This part closes the drive end of a small servo motor, carries its front bearing and bolts it to the machine, 20,000 times a year. From the mounting face on the shaft's axis, the machine takes a 40 j6 spigot 2.5 mm high and four M5 screws with 10 mm washers on a 63 mm circle, at the corners of a 55 mm square; a 6001 bearing (12 x 28 x 8) starts 6 mm behind, held by a plate with four M2.5 screws on a 36 mm circle; a seal disc round the shaft, 26.9 mm across and 0.5 mm thick, is glued in ahead of it with its back 2 mm behind the mounting face; and the steel stator starts 26 mm behind, with a 48 mm recess 2 mm deep, a 1 mm O-ring, a 3 mm pin that stands out 4 mm at (14.3, 24) mm and four M3 screws at (-14.3, 24) mm and its quarter turns, 10.5 mm deep. Coil ends 46 mm across reach 9 mm in, the bearing passes on 183 N across and 122 N along the shaft, the motor twists with 3.4 Nm, and splash water must stay out.

The bearing seat, flange spigot and stator spigot must share one axis, yet the forces are small. That suits a die casting in aluminium A380 with 0.5 mm of stock where it is turned.

The flange is 9.5 mm thick. Behind it the corners are cut back to clear the M5 washers. A hub of 35 mm stands inside the coil room and holds the bearing in a seat of 27.99 mm, a light press. The hub ends 13.8 mm behind the mounting face, so the bearing stands 0.2 mm proud and the plate clamps it and not the hub. Four webs give the plate's screws metal to bite in, with four ribs between them.

The M3 threads are 12 mm deep for the 10.5 mm of screw. A groove 0.75 mm deep round the stator spigot squeezes the O-ring by 25 %. Outer walls have 1° of draft and the cored room 2°.

CAD program (build123d, mm):

```python
"""Front shield."""

import math
from build123d import *

FRAME = 55
HALF = FRAME / 2
ARM, RECESS_R, EDGE_R = 18, 4.2, 1.5  # half a flat side; the corner recesses clear the heads of the M5 mounting screws
FRONT_RECESS = (17.3, 5)  # deeper in the front shield, for washers ISO 7089 5
SEAM_BEVEL_L, SEAM_BEVEL = 0.8, 20  # the shields' edges beside the stack: length and degrees
FRONT_L = 26
PAD_H, PAD_R = 33.5, 2.5  # a raised pad's height above the axis, and its corner radius; this part has no pad
DRAFT = 1
CORE_DRAFT = 2
STOCK = 0.5
BOLT_U, BOLT_V = 14.3, 24  # M3 tie screws and the stator's pin: along a flat side, and out from the axis
STACK_PIN_D = 3
STACK_PIN_OUT = 4
STACK_PIN_HOLE = (STACK_PIN_D, STACK_PIN_OUT + 0.8)
LEAD_IN, SINK, ROOT_R = 0.3, 0.2, 1  # chamfers on seats and on holes; radius in cast corners
TAP_DRILL = {2.5: 2.05, 3: 2.5}
ROOM_D = 46.2  # room for the end turns
PILOT_D, PILOT_L = 48, 1.5  # the shields' spigots in the stack
STACK_GROOVE_W, STACK_GROOVE_DEPTH = 1.5, 0.75  # in each shield's face, round its spigot: 25 % squeeze whatever the sheets measure
STACK_GROOVE_D = PILOT_D + 0.1
FLANGE_T, FLANGE_R, FLANGE_PARTING, FLANGE_BEVEL = 9.5, 3, 3, 6
SPIGOT_D, SPIGOT_H = 40, 2.5
MOUNT_PCD, MOUNT_D = 63, 5.8
MOUTH_D, MOUTH_Z = 31, 0  # the stepped recess round the shaft
DISC_D = 27
DISC_Z = -2
LIP_D = 24
FRONT_BEARING, FRONT_BEARING_Z = (12, 28, 8), -6  # 6001: bore, outside, width; its front face
FRONT_SEAT_D = FRONT_BEARING[1] - 0.01  # M7
RETAINER_PCD = 36
RETAINER_SPRING = 0.2
FRONT_WALL, FRONT_HUB_D, HUB_FACE_D, RIB_T = 5, 35, 44.4, 3
FRONT_HUB_Z = FRONT_BEARING_Z - FRONT_BEARING[2] + RETAINER_SPRING
TIE_TAP = (3, 12, 14)
RETAINER_TAP = (2.5, 5.5, 6.8)
WEB_T = 6
DOWN = (Align.CENTER, Align.CENTER, Align.MAX)
FLIP = Rot(180, 0, 0)


def polar(radius, angle):
    return radius * math.cos(math.radians(angle)), radius * math.sin(math.radians(angle))


def turned(points, angle):
    """Points (x, y, ...) turned about the axis."""
    c, s = polar(1, angle)
    return [(x * c - y * s, x * s + y * c, *rest) for x, y, *rest in points]


def around(points, count):
    """Points repeated evenly round the axis."""
    return [p for k in range(count) for p in turned(points, 360 * k / count)]


TIE_HOLES = around([(-BOLT_U, BOLT_V)], 4)
PIN_HOLES = around([(BOLT_U, BOLT_V)], 4)  # the stator's four pilot holes; its pin stands in the first
FRONT_PIN = PIN_HOLES[0]
RETAINER_SCREWS = around([(RETAINER_PCD / 2, 0)], 4)
MOUNT_HOLES = around([polar(MOUNT_PCD / 2, 45)], 4)


def frame_corners(half=HALF, pad_side=0, recess=(ARM, RECESS_R)):
    """The square with recessed corners. With pad_side, the top rises to a pad that fills the recess on that side."""
    arm, radius = recess
    corners = around([(half, arm, EDGE_R), (arm, arm, radius), (arm, half, EDGE_R)], 4)
    if pad_side:
        top = PAD_H + 1.4 * STOCK
        corners = [(half, top, PAD_R), (-ARM, top, PAD_R)] + corners[4:]
    return corners if pad_side >= 0 else [(-x, y, r) for x, y, r in reversed(corners)]


def outline(corners):
    with BuildSketch() as sketch:
        with BuildLine():
            FilletPolyline([c[:2] for c in corners], radius=[c[2] for c in corners], close=True)
        make_face()
    face = sketch.face()
    return face if face.normal_at().Z > 0 else -face


def backward(corners, z):
    """An outline at z that faces the rear, to extrude that way with draft."""
    return Pos(0, 0, z) * FLIP * outline([(x, -y, r) for x, y, r in reversed(corners)])


def section(points):
    """Half a section to revolve about z, from points (diameter, z) or (diameter, z, corner radius)."""
    with BuildSketch(Plane.XZ) as sketch:
        with BuildLine():
            Polyline([(p[0] / 2, p[1]) for p in points], close=True)
        make_face()
        for d, z, radius in (p for p in points if len(p) == 3):
            fillet(sketch.vertices().sort_by_distance((d / 2, z))[0], radius)
    return sketch.sketch


def drafted(d, depth, angle=CORE_DRAFT):
    """A diameter after that depth of draft; a negative depth widens it."""
    return d - 2 * depth * math.tan(math.radians(angle))


def blind_hole(d, depth, mouth=None):
    """A drilled hole down from z = 0, with its 140 degree point and a countersunk mouth."""
    sink = mouth or d + 2 * SINK
    with BuildPart() as hole:
        revolve(section([(0, 0.1), (sink + 0.2, 0.1), (d, (d - sink) / 2), (d, -depth), (0, -depth - d / 2 * math.tan(math.radians(20)))]), Axis.Z)
    return hole.part


def tapped_hole(d, thread, drilled):
    with BuildPart() as hole:
        add(blind_hole(TAP_DRILL[d], drilled, d + 2 * SINK))
        Cylinder(d / 2, thread, align=DOWN)
    return hole.part


def front_shield_casting():
    flange, end = around([(HALF, HALF, FLANGE_R)], 4), -FRONT_L - PILOT_L - STOCK
    with BuildPart() as casting:
        extrude(backward(flange, -FLANGE_PARTING), FLANGE_T - FLANGE_PARTING, taper=DRAFT)
        fillet(casting.faces().sort_by(Axis.Z)[0].edges(), ROOT_R)
        extrude(Pos(0, 0, -FLANGE_PARTING) * outline(flange), FLANGE_PARTING + STOCK, taper=FLANGE_BEVEL)
        with BuildPart():
            extrude(backward(frame_corners(recess=FRONT_RECESS), -FLANGE_PARTING), FRONT_L + STOCK - FLANGE_PARTING, taper=DRAFT)
            flats = drafted(FRAME, FRONT_L - SEAM_BEVEL_L - FLANGE_PARTING, DRAFT)
            with BuildSketch(Plane.XY.reverse()):
                Rectangle(*[drafted(flats, SEAM_BEVEL_L - FRONT_L, SEAM_BEVEL)] * 2)
            extrude(amount=FRONT_L + 1, taper=SEAM_BEVEL, mode=Mode.INTERSECT)
        spigot, boss = SPIGOT_D + 2 * STOCK, PILOT_D + 2 * STOCK
        revolve(section([(0, 0), (drafted(spigot, -3), 0), (spigot, SPIGOT_H + STOCK), (0, SPIGOT_H + STOCK)]), Axis.Z)
        revolve(section([(0, -FRONT_L), (drafted(boss, -2), -FRONT_L), (boss, end), (0, end)]), Axis.Z)
        # room for the end turns, round the bearing hub, and the cored bore
        hub_z = FRONT_HUB_Z - STOCK
        revolve(section([(0, end), (ROOM_D, end), (drafted(ROOM_D, -FRONT_WALL - end), -FRONT_WALL, ROOT_R), (drafted(FRONT_HUB_D, hub_z + FRONT_WALL), -FRONT_WALL, ROOT_R),
                         (FRONT_HUB_D, hub_z), (0, hub_z)]), Axis.Z, mode=Mode.SUBTRACT)
        for width, first, short in ((WEB_T + 0.5, 0, 0), (RIB_T, 45, 1.5)):  # four webs for the retainer's screws, and four ribs
            with BuildSketch(Plane.XY.offset(-FRONT_WALL + 0.5).reverse()):
                with PolarLocations((FRONT_HUB_D + ROOM_D) / 4, 4, first):
                    Rectangle(8, width)
            extrude(amount=0.5 - FRONT_WALL - hub_z - short, taper=CORE_DRAFT)
        seat, lip, disc, mouth = (d - 2 * STOCK for d in (FRONT_BEARING[1], LIP_D, DISC_D, MOUTH_D))
        shoulder, top = FRONT_BEARING_Z - STOCK, SPIGOT_H + STOCK
        revolve(section([(0, hub_z), (seat + 0.4, hub_z), (seat - 0.4, shoulder, STOCK), (lip, shoulder), (lip + 0.3, DISC_Z + STOCK), (disc, DISC_Z + STOCK),
                         (disc + 0.2, MOUTH_Z + STOCK), (mouth, MOUTH_Z + STOCK), (mouth + 0.3, top), (0, top)]), Axis.Z, mode=Mode.SUBTRACT)
        with Locations([(*p, STOCK) for p in MOUNT_HOLES]):
            Cone(MOUNT_D / 2 - 0.7, MOUNT_D / 2 - 0.3, FLANGE_T + STOCK, align=DOWN, mode=Mode.SUBTRACT)
    return casting.part


def front_bore():
    """The turned inside of the front shield, from the hub to the spigot's face."""
    seat = FRONT_SEAT_D
    return [(seat + 1, FRONT_HUB_Z), (seat, FRONT_HUB_Z + 0.5),
            (seat, FRONT_BEARING_Z), (LIP_D, FRONT_BEARING_Z), (LIP_D, DISC_Z), (DISC_D, DISC_Z), (DISC_D, MOUTH_Z - LEAD_IN), (DISC_D + 2 * LEAD_IN, MOUTH_Z),
            (MOUTH_D, MOUTH_Z), (MOUTH_D, SPIGOT_H - LEAD_IN), (MOUTH_D + 2 * LEAD_IN, SPIGOT_H)]


def flange_spigot():
    return [(SPIGOT_D - 1, SPIGOT_H), (SPIGOT_D, SPIGOT_H - 0.5), (SPIGOT_D, 0)]


def pilot(face, way):
    """The turned spigot by which a shield sits in the stack, from its tip to the face."""
    tip, d = face + way * PILOT_L, PILOT_D - 0.04
    return [(d - 2 * LEAD_IN, tip), (d, tip - way * LEAD_IN), (d, face)]


def pilot_cut(face, way):
    """What is cut off a shield's stack end, with the groove for its O-ring."""
    tip, out, floor, outer = face + way * PILOT_L, 2 * FRAME, face - way * STACK_GROOVE_DEPTH, STACK_GROOVE_D + 2 * STACK_GROOVE_W
    groove = [(STACK_GROOVE_D, face), (STACK_GROOVE_D, floor), (outer, floor), (outer, face)]
    return section([(0, tip), *pilot(face, way), *groove, (out, face), (out, tip + way * 2), (0, tip + way * 2)])


with BuildPart() as shield:
    add(front_shield_casting())
    revolve(pilot_cut(-FRONT_L, -1), Axis.Z, mode=Mode.SUBTRACT)
    hub_face = [(0, FRONT_HUB_Z - 1), (HUB_FACE_D, FRONT_HUB_Z - 1), (HUB_FACE_D, FRONT_HUB_Z)]
    spigot = [*flange_spigot(), (2 * FRAME, 0), (2 * FRAME, SPIGOT_H + 1), (0, SPIGOT_H + 1)]
    revolve(section(hub_face + front_bore() + spigot), Axis.Z, mode=Mode.SUBTRACT)
    with Locations(MOUNT_HOLES):
        Cylinder(MOUNT_D / 2, FLANGE_T + 0.1, align=DOWN, mode=Mode.SUBTRACT)
    with Locations([Pos(*p, -FRONT_L) * FLIP for p in TIE_HOLES]):
        add(tapped_hole(*TIE_TAP), mode=Mode.SUBTRACT)
    with Locations([Pos(*p, FRONT_HUB_Z) * FLIP for p in RETAINER_SCREWS]):
        add(tapped_hole(*RETAINER_TAP), mode=Mode.SUBTRACT)
    with Locations(Pos(*FRONT_PIN, -FRONT_L) * FLIP):
        add(blind_hole(*STACK_PIN_HOLE), mode=Mode.SUBTRACT)

result = shield.part
```
